The slew drive of a heavy lifting tong has three spur gears in a row, and the middle one needs a carrier. The carrier hangs under a flat steel disc 40 thick. Measure from the idler's axis and from the disc's underside.

- The idler is 126 across its tips and 42 wide. Its bush is 45.5 long and runs on a fixed pin of 35. Its mid-plane lies 36 below the disc.
- The large gear's axis is 213 to one side, with a tip radius of 162. The pinion's axis is 108 to the other side, with a tip radius of 57.
- Each mesh pushes the idler with up to 28.8 kN, both in the same direction, square to the line of axes.
- A sheet cover is carried on the underside.
- An upright plate under the disc has a notch for the carrier, 190 wide and 73 deep. On top of the disc, another plate reaches 7 past the idler's axis toward the pinion, and a reducer 190 across stands on the pinion's axis. Screw heads must clear both.
- The idler must stay in place when the drive reverses.
- We need 20 a year.

Both meshes push the same way, so the pin sees 57.7 kN. I hold it at both ends, in a block with a window for the idler. The block is milled from S355, since twenty a year don't pay for a casting.

Between the two gears' tips there is 102. The block is 80 wide there and clears each by 11. The window is 136 × 46, which gives the idler 5 at each side and its bush 0.5 in length. R7.5 corners let a cutter go through.

The ears above and below are 13 thick, and half the load presses each with 28,800 / (35 × 13) = 63 N/mm². The pin is pressed in. The posts beside the window are 26 thick and solid over the full 72 height, so the M12 threads go there, with M6 threads below for the cover. At 188 × 72 the block has 1 to spare in the notch at each side and below. The screws stand 81 to each side and 26 toward the pinion, where the M12 heads of 18 clear the plate on the disc by 26 − 7 − 9 = 10, and the reducer by √(81² + 82²) − 95 − 9 = 11. Two 16 dowels in the upper ear fix its place when the load reverses.

CAD program (build123d, mm):

```python
"""Idler yoke.

The part's origin is on the idler's axis, 36 below the disc's underside; z points up, and y to the large gear.
The holes are first set out from the whole tong's origin, on the large gear's axis and 2240 below the disc's underside.
"""

from dataclasses import dataclass, replace
from functools import cache
from math import radians, tan
from build123d import *

DISC_Z = 2240
DISC_T = 40
DISC_TOP = DISC_Z + DISC_T
SLEW_M = 6
GEAR_Z = 52
IDLER_Z = 19
IDLER_Y = -SLEW_M * (GEAR_Z + IDLER_Z) / 2
IDLER_PIN_D = 35
YOKE_L, YOKE_W, YOKE_H, YOKE_SLOT_L, YOKE_SLOT_H, YOKE_R = 188, 80, 72, 136, 46, 7.5
YOKE_SCREW_X, YOKE_DOWEL_X, YOKE_SCREW_Y = 81, 50, -239
MESH_Z = DISC_Z - YOKE_H / 2
DRUM_T = 3
DRUM_Z = DISC_Z - YOKE_H - DRUM_T
PITCH = {3: 0.5, 4: 0.7, 5: 0.8, 6: 1, 8: 1.25, 10: 1.5, 12: 1.75, 16: 2, 20: 2.5}  # ISO 261 coarse
CLEARANCE = {3: 3.4, 4: 4.5, 5: 5.5, 6: 6.6, 8: 9, 10: 11, 12: 13.5, 16: 17.5, 20: 22}  # ISO 273 medium
CAP_HEAD = {3: 5.5, 4: 7, 5: 8.5, 6: 10, 8: 13, 10: 16, 12: 18, 16: 24, 20: 30}
CAP_KEY = {3: 2.5, 4: 3, 5: 4, 6: 5, 8: 6, 10: 8, 12: 10, 16: 14, 20: 17}
SUNK_KEY = {3: 2, 4: 2.5, 5: 3, 6: 4, 8: 5, 10: 6, 12: 8}
CAP, SUNK = "ISO4762", "ISO10642"
UP = (0, 0, 1)
DOWN = (0, 0, -1)
UNDER = (Align.CENTER, Align.CENTER, Align.MAX)
SIDES = (-1, 1)


def at(x, y, z, out=UP):
    """A place whose z points along out. On an upright face its y points up."""
    across = (1, 0, 0) if out[2] else (-out[1], out[0], 0)
    return Plane((x, y, z), across, out).location


@dataclass(frozen=True)
class Holes:
    """Like holes. Each place stands on a mouth, with its z pointing out of the metal."""

    places: list
    d: float
    depth: float
    pitch: float = 0
    thread: float = 0
    sink: float = 0
    reamed: bool = False


@dataclass(frozen=True)
class Screws:
    """Like screws, which clamp a thickness of grip. Each place stands on the face that takes the head."""

    kind: str
    d: int
    length: int
    grip: float
    places: list
    below: float = 0

    def clear(self, which=slice(None), start=0, depth=None):
        sink = 2.24 * self.d + 2 * self.below if self.kind == SUNK and not start else 0
        places = [p * Pos(0, 0, -start) for p in self.places[which]]
        return Holes(places, CLEARANCE[self.d], depth or self.grip - start, sink=sink)

    def tapped(self, which=slice(None), through=None):
        pitch = PITCH[self.d]
        thread = through or round(self.length + self.below - self.grip + 2 * pitch)
        places = [p * Pos(0, 0, -self.grip) for p in self.places[which]]
        return Holes(places, self.d, through or thread + round(3 * pitch), pitch, thread)

    def copies(self, *links):
        screw = make_screw(self.kind, self.d, self.length)
        return [link * p * Pos(0, 0, -self.below) * screw for link in links or [Pos()] for p in self.places]

    @property
    def bought(self):
        return {"bought": f"{self.kind} M{self.d}x{self.length}"}


def on(place, *patterns):
    """Hole patterns in the coordinates of the piece that lies at place."""
    return [replace(h, places=[place.inverse() * p for p in h.places]) for h in patterns]


def drill(patterns):
    """Cuts hole patterns into the part that is being built."""
    for h in patterns:
        with Locations(*h.places):
            Cylinder((h.d - h.pitch) / 2, h.depth, align=UNDER, mode=Mode.SUBTRACT)
            if h.thread:
                Cylinder(h.d / 2, h.thread, align=UNDER, mode=Mode.SUBTRACT)
            if h.sink:
                Cone(h.d / 2, h.sink / 2, (h.sink - h.d) / 2, align=UNDER, mode=Mode.SUBTRACT)


def section(points):
    """Half the section of a turned piece, from (diameter, z) points. A third number rounds that corner."""
    with BuildSketch(Plane.XZ) as half:
        Polygon(*[(d / 2, z) for d, z, *_ in points], align=None)
        for d, z, radius in (point for point in points if len(point) == 3):
            fillet(half.vertices().sort_by_distance((d / 2, z))[0], radius)
    return half.sketch


YOKE_AT = at(0, IDLER_Y, MESH_Z)
DOWEL_D, DOWEL_L, DOWEL_STEP_D = 16, 50, 15.5  # each stands on a step in the yoke, under the edge of the reducer
YOKE_DOWELS_AT = [at(s * YOKE_DOWEL_X, YOKE_SCREW_Y, DISC_Z) for s in SIDES]
YOKE_SCREWS = Screws(CAP, 12, 60, DISC_T, [at(s * YOKE_SCREW_X, YOKE_SCREW_Y, DISC_TOP) for s in SIDES])
DRUM_SCREWS = Screws(CAP, 6, 16, DRUM_T, [at(s * YOKE_SCREW_X, YOKE_SCREW_Y, DRUM_Z, DOWN) for s in SIDES])
YOKE_HOLES = on(YOKE_AT, YOKE_SCREWS.tapped(), DRUM_SCREWS.tapped())
YOKE_DOWEL_HOLES = on(YOKE_AT, Holes(YOKE_DOWELS_AT, DOWEL_D / 2, (YOKE_H - YOKE_SLOT_H) / 2), Holes(YOKE_DOWELS_AT, DOWEL_D, DOWEL_L - DISC_T, reamed=True))


@cache
def make_screw(kind, d, length):
    tip = min(0.6, d / 10)
    if kind == CAP:
        top, key, head = d, CAP_KEY[d], [(d, 0), (CAP_HEAD[d], 0), (CAP_HEAD[d], 0.9 * d), (CAP_HEAD[d] - 0.2 * d, d), (0, d)]
    else:
        top, key, head = 0, SUNK_KEY[d], [(d, -0.62 * d), (2.24 * d, 0), (0, 0)]
    with BuildPart() as screw:
        revolve(section([(0, -length), (d - 2 * tip, -length), (d, tip - length), *head]))
        with BuildSketch(Plane.XY.offset(top)):
            RegularPolygon(key / 2, 6, major_radius=False)
        extrude(amount=-0.45 * d, mode=Mode.SUBTRACT)
    return screw.part


with BuildPart() as yoke:
    with BuildSketch(Plane.XZ):
        Rectangle(YOKE_L, YOKE_H)
        RectangleRounded(YOKE_SLOT_L, YOKE_SLOT_H, YOKE_R, mode=Mode.SUBTRACT)
    extrude(amount=YOKE_W / 2, both=True)
    Hole(IDLER_PIN_D / 2)
    drill(YOKE_HOLES + YOKE_DOWEL_HOLES)
    with Locations(*[p * Pos(0, 0, DISC_T - DOWEL_L) for p in YOKE_DOWEL_HOLES[1].places]):
        Cone(0, DOWEL_STEP_D / 2, DOWEL_STEP_D / 2 / tan(radians(59)), align=UNDER, mode=Mode.SUBTRACT)  # the step is the drill's point

result = yoke.part
```
